This gear is the last spur stage in a toy's gearbox. It turns a vertical spindle at about 170 rpm, with up to 0.095 N m when the motor stalls.

Datum: the spindle's axis; z up from the spindle's collar, on which the gear sits (mm).
- Spindle: steel, 2.0 across. The gear is pressed on and must not slip.
- Collar: 3.4 across.
- Driving pinion: acetal, 10 teeth, module 0.5, 20° pressure angle, profile shift +0.3, z 0 to 3, centre distance 12.5. The ratio is 4:1.
- Directly above that pinion, on the same pin, turns a wheel 20.7 across, from z 3 to 5.2.
- Free height over the spindle: up to z 9.
- Gearbox case: PA6. It carries the spindle and the pinion's pin, and so sets the centre distance.
- Greased, indoors, in air up to 90 % humid.
- 100,000 a year.

A 4:1 ratio on 10 teeth means 40 teeth, with a profile shift of -0.3 to keep the 12.5 centres. PA6 runs quietly against the acetal pinion and is moulded to shape with its bore. In damp air it swells by about 1.5 %, or 0.16 at the tips, where the pinion's root leaves only 0.125; but the case is PA6 too and moves the centres apart by 0.19, so the mesh stays free.

The teeth are 2.2 wide, from z 0.4 to 2.6, which leaves 0.4 under the wheel above. At stall the tooth force is 0.095 N m / 10 mm = 9.5 N, or roughly 25 MPa at the root. Nylon bears that for short stalls.

The grip needs more length than the teeth give, so a hub carries on up to z 6. The neighbouring wheel comes within 12.5 - 10.35 = 2.15 of the axis, so this hub is only 3.8 across and clears it by about 0.2. The bore is 1.92, a press fit of 0.08 over the full length of 6.

On a smooth spindle this fit does not hold the stall torque for good. Damp air widens the bore by about 0.03, which leaves 0.05 of the fit, and under lasting load the damp nylon's modulus falls to about 400 MPa, so the pressure settles near 6 MPa. With a friction of 0.2, over the 5.8 beyond the lead-in, that holds 0.2 x 6 x π x 2 x 5.8 = 44 N at a radius of 1 mm, or 0.044 N m: less than half of the 0.095 needed. So the spindle's designer is asked for a straight rolled knurl of 16 ridges, 2.1 across its crests, from z 0.5 to 5.5. The spindle must have it before the gear is made: the one in the brief is smooth, and on that the gear would in time slip at stall. The ridges stand 0.05 above the 2.0 spindle and bite into the bore, with 16 x 0.05 x 5 = 4 mm² of flank. The stall torque puts 95 N on them at a radius of 1 mm, or 24 MPa even without friction, and nylon bears that for short stalls. The bore stays at 1.92; its lead-in is 2.26 wide at the mouth and so passes over the crests.

A short hub, 4.4 across, sits on the collar and gives the mould a place for its gate away from the teeth.

CAD program (build123d, mm):

```python
"""Spindle gear."""

import math
from build123d import *

ADD = Mode.ADD
CUT = Mode.SUBTRACT
SIDES = (1, -1)
DRAFT = 1
MODULE = 0.5
SHIFT = 0.3
BACKLASH = 0.05
SPINDLE_TEETH = 40
PRESS_D = 1.92  # needs a knurl on the spindle, 2.1 across its crests
SPINDLE_GEAR_Z = (0.4, 2.6)


def tan(degrees):
    return math.tan(math.radians(degrees))


def polar(radius, degrees):
    return radius * math.cos(math.radians(degrees)), radius * math.sin(math.radians(degrees))


def post(d, root, tip, draft=DRAFT, mode=ADD):
    """A round post or hole along Z at each location, d across at its tip and wider at its root."""
    radii = d / 2 + abs(tip - root) * tan(draft), d / 2
    with Locations((0, 0, (root + tip) / 2)):
        if draft:
            Cone(*radii[:: 1 if tip > root else -1], abs(tip - root), mode=mode)
        else:
            Cylinder(d / 2, abs(tip - root), mode=mode)


def hole(d, mouth, end, lead=0.3):
    """A straight cored hole along Z at each location, with a lead-in at its mouth."""
    post(d, mouth, end, 0, CUT)
    if lead:
        post(d, mouth, mouth + math.copysign(lead, end - mouth), 40, CUT)


PRESSURE = math.radians(20)


def half_tooth(module, count, shift, radius):
    """Half the angle, in radians, that an involute tooth takes at a radius."""
    slope = math.acos(min(module * count / 2 * math.cos(PRESSURE) / radius, 1))
    return (math.pi / 2 + 2 * shift * math.tan(PRESSURE) - BACKLASH / module) / count + math.tan(PRESSURE) - PRESSURE - math.tan(slope) + slope


def spur(module, count, shift, z, turn=0.0):
    """The outline of an involute gear at height z, with a tooth at the angle turn."""
    pitch = module * count / 2
    root, tip = pitch + (shift - 1.25) * module, pitch + (shift + (0.8 if shift > 0 else 1)) * module
    start = max(root, pitch * math.cos(PRESSURE))
    edges = []
    for k in range(count):
        def at(radius, way, tooth=k):
            return Vector(*polar(radius, turn + 360 * tooth / count + way * math.degrees(half_tooth(module, count, shift, radius))), z)
        edges += [Edge.make_three_point_arc(*(at(r, way) for r in (start, (start + tip) / 2, tip))) for way in SIDES]
        edges += [Edge.make_line(at(root, way), at(start, way)) for way in SIDES if start > root]
        edges += [Edge.make_line(at(tip, -1), at(tip, 1)), Edge.make_line(at(root, 1), at(root, -1, k + 1))]
    return Face(Wire(edges))


low, high = SPINDLE_GEAR_Z
with BuildPart() as gear:
    extrude(spur(MODULE, SPINDLE_TEETH, -SHIFT, low), amount=high - low, dir=(0, 0, 1))
    post(4.4, low, 0)
    post(3.8, high, 6)
    hole(PRESS_D, 0, 6, 0.2)

result = gear.part
```
